This 2,822 mm power-rail body hangs every 1.5 m from clamps in a 44 mm top slot and carries 600 N of tap-off boxes on side hooks 12 mm high and 7 mm deep. With x from the centre plane and heights from the run's underside, five insulated conductors, 12.8 mm wide from 12.3 to 42.3 mm, with top corners rounded by at least 5.6 mm, on 8.4 mm necks, slide in at x = −36, −16, 4, 24 and 44, are tapped from below, and push apart with 8.3 N/mm in a short circuit; end caps take 4.8 mm tapping screws at x = ±58, height 24.5, M4 screws through its top at x = ±28, 39 mm from each end, draw up a steel coupling plate, 67 mm wide and 5 mm thick, that carries the run's pull and the housing's earth, and an M5 earth screw, 26 mm from the front at height 27, draws a bush to x = 51. It sheds drips and heat, takes snap-in covers and fits 160 × 70 mm; 10,000 a year.

One constant section has to carry, cool and separate five ways, so I extrude it in 6063-T6 and powder coat only the outside. The rails' undersides, where the coupling plates bear, and the earth screw's seat stay bare, since the earth passes there. Walls are mostly 2 mm.

The ways are open below, so the roof alone resists the short circuit. The push acts 17.5 mm below the roof's middle: 8.3 × 17.5 = 145 N·mm per mm. At 3 mm thick that gives 97 MPa; at 2 mm it would be 218, past the yield of about 170.

Each live way has a rib 0.3 mm from one side of its conductor's insulation, to draw off heat. The earth way's rib stands further off, at the bush. Except in the first way, the opposite rib reaches over with two beads.

Two rails form the hanger slot, and 4.5 mm holes near their ends drain it. Screw ports of 4.2 mm open into the hollows above. A shelf inside each skirt holds the covers. The earth screw has a countersunk seat.

CAD program (CadQuery, mm):

```python
"""Housing."""

import cadquery as cq

LENGTH = 2990  # from tip to tip
NOSE = 80  # the conductors stand so far before each flange
FACE = LENGTH / 2 - NOSE  # front face of a flange
PLAY = 0.3  # between profiles that slide into each other
PITCH = 20
KEY = 4  # the row lies off centre toward PE, so a length enters a joint one way round only
WAYS = [KEY + PITCH * i for i in range(-2, 3)]
BAR_W = 10
BAR_BOTTOM = 13.5
FLANGE_T = 4
SCREW_X = 58
SCREW_Z = 24.5
LINER_T = 1.2
LINER_PLAY = 0.2  # beside the copper
LINER_W = BAR_W + 2 * (LINER_PLAY + LINER_T)
HOUSING_L = 2 * (FACE - FLANGE_T)
WALL, EDGE_R = 2, 0.4
ROOF_Z, SLOT_Z, RAIL_Z, LEDGE_Z = 46, 51.5, 53.5, 49.5
LIP_X, SIDE_X = 22, 69
RAIL = [(35, RAIL_Z), (38.5, LEDGE_Z), (40.5, LEDGE_Z), (44, ROOF_Z)]  # the stepped outer flank of a hanger rail
RAIL_UNDER = [(37.5, ROOF_Z), (37.5, 47.5), (34, SLOT_Z), (LIP_X, SLOT_Z)]
TRACK_X, TRACK_Z = (55.5, 61.5), 41  # the groove along each shoulder
GRIP_X, GRIP_Z = 62, (21, 33)  # the groove along each side, for a tap-off's hooks
BEVEL_Z, CHINE_Z, FLOOR_Z = 37.5, 5.5, GRIP_Z[0] - WALL
SKIRT_X, SKIRT_Z, MOUTH_X, SHELF_Z = 65, 2.5, 62.5, 14.5  # the covers hook on a shelf inside each skirt
FOOT_Z, FOOT_GAP = BAR_BOTTOM - LINER_T, 9  # an insulator's shoulders stand on the ribs' feet, which also back its slit
BEAD_Z, RIB_ROOT, HAUNCH = (17, 33.5), 3, 3.5  # beads and ribs bear 8 N a mm in a short circuit of 17 kA
ROOF_T = 3  # over the ways: they are open below, so the roof alone holds the phases together in a short circuit
PORT_D, PORT_TOP = 4.2, 27.5  # for tapping screws ST4.8, and open over 60 degrees
LUG_X = 28
LUG_Y = 43
LUG_HOLE = 4.5
DRAIN_D, DRAIN_Y, DRAIN_Z = 4.5, 51, 48.5  # through each rail, so that drips leave the roof before a joint
BOND_Y, BOND_Z = 30 - FACE, sum(GRIP_Z) / 2
BOND_HOLE = 5.5
BOND_BORE = 11.5
BUSH_T = 2
PAD_X, SEAT_D, BORE_L = 54.5, 9.5, 7  # the last rib's outer face, its countersink, and the bore that leads there from the side groove


def mirrored(half):
    return [(-x, z) for x, z in reversed(half)]


def closed(points):
    return [*points, points[0]]


def channel(way):
    """The room for one way. The rib at its right lies close along the insulator and takes its heat; the left one reaches over with two beads"""
    hug, foot, ceiling = LINER_W / 2 + PLAY, FOOT_GAP / 2, ROOF_Z - ROOF_T
    near = BAR_W / 2 + BUSH_T if way == WAYS[-1] else hug  # the last way is the earth's
    far, root = PITCH - WALL - hug, PITCH - RIB_ROOT - hug
    low, high = BEAD_Z
    right = [(foot, 0), (foot, FOOT_Z), (near, FOOT_Z), (near, ceiling - HAUNCH), (near - HAUNCH, ceiling)]
    left = [(foot, 0), (foot, FOOT_Z), (far, FOOT_Z), (far, low), (hug, low), (hug, low + WALL), (far, low + WALL),
            (far, high), (hug, high), (hug, high + WALL), (root, high + WALL), (root, ceiling)]
    return right + mirrored(right if way == WAYS[0] else left)


def housing_section():
    inner, ceiling, (low, high) = SIDE_X - WALL, ROOF_Z - ROOF_T, GRIP_Z
    ceiling = ROOF_Z - WALL
    outside = [*RAIL_UNDER, (LIP_X, RAIL_Z), *RAIL,
               (TRACK_X[0], ROOF_Z), (TRACK_X[0], TRACK_Z), (TRACK_X[1], TRACK_Z), (TRACK_X[1], ROOF_Z), (TRACK_X[1] + WALL, ROOF_Z),
               (SIDE_X, BEVEL_Z), (SIDE_X, high), (GRIP_X, high), (GRIP_X, low), (SIDE_X, low), (SIDE_X, CHINE_Z), (SIDE_X - CHINE_Z + SKIRT_Z, SKIRT_Z)]
    skirt = [(SKIRT_X, SKIRT_Z), (SKIRT_X, CHINE_Z + 1 - WALL), (inner, CHINE_Z + 1), (inner, SHELF_Z - WALL), (MOUTH_X + 0.6, SHELF_Z - WALL),
             (MOUTH_X, SHELF_Z - 1), (MOUTH_X, SHELF_Z), (inner, SHELF_Z), (inner, FLOOR_Z)]
    hollow = [(GRIP_X - WALL, PORT_TOP), (GRIP_X - WALL, high + WALL), (inner, high + WALL), (inner, BEVEL_Z - 0.5), (inner - 1.5, TRACK_Z - WALL)]
    left, right = WAYS[0] - LINER_W / 2 - PLAY - WALL, WAYS[-1] + BAR_W / 2 + BUSH_T + WALL
    port = PORT_D / 2 + WALL - SCREW_X
    feet = [(right, FLOOR_Z), (right, FOOT_Z - WALL), (left, FOOT_Z - WALL), (left, FLOOR_Z)]
    outline = outside + skirt + feet + mirrored(outside + skirt)

    section = cq.Sketch().polygon(closed(outline[::-1]))
    for x in WAYS:
        section = section.push([(x, 0)]).polygon(closed(channel(x)), mode="s").reset()
    right_hollow = [*hollow, (right, TRACK_Z - WALL), (right, high), (PAD_X, high), (PAD_X, PORT_TOP)]
    left_hollow = [(port, PORT_TOP), (port, low), (left, low), (left, ceiling), (WALL - TRACK_X[0], ceiling), (WALL - TRACK_X[0], TRACK_Z - WALL),
                   *mirrored(hollow)]
    return (
        section
        .polygon(closed(right_hollow), mode="s")
        .polygon(closed(left_hollow), mode="s")
        .vertices().fillet(EDGE_R).reset()
        .push([(SCREW_X, SCREW_Z), (-SCREW_X, SCREW_Z)])
        .circle(PORT_D / 2, mode="s").reset()
        .push([(SCREW_X, SCREW_Z + PORT_D / 2), (-SCREW_X, SCREW_Z + PORT_D / 2)])
        .rect(PORT_D / 2, PORT_D, mode="s").reset()
    )


def on_bond(x):
    """A place on the earth screw's axis, with Z toward its head."""
    return cq.Workplane("YZ", origin=(x, BOND_Y, BOND_Z))


housing = (
    cq.Workplane("XZ", origin=(0, HOUSING_L / 2, 0))
    .placeSketch(housing_section())
    .extrude(HOUSING_L)
    .copyWorkplane(cq.Workplane("XY", origin=(0, 0, RAIL_Z)))
    .rarray(2 * LUG_X, 2 * (FACE - LUG_Y), 2, 2)
    .hole(LUG_HOLE, WALL + 1)
    .copyWorkplane(cq.Workplane("YZ", origin=(RAIL[-1][0], 0, DRAIN_Z)))
    .rarray(2 * (FACE - DRAIN_Y), 1, 2, 1)
    .hole(DRAIN_D, 2 * RAIL[-1][0])
    .copyWorkplane(on_bond(GRIP_X))
    .hole(BOND_BORE, BORE_L)
    .copyWorkplane(on_bond(GRIP_X - BORE_L))
    .cskHole(BOND_HOLE, BOND_BORE, 118, BORE_L)
    .copyWorkplane(on_bond(PAD_X))
    .cskHole(BOND_HOLE, SEAT_D, 90, PAD_X - WAYS[-1])
)

result = housing
```
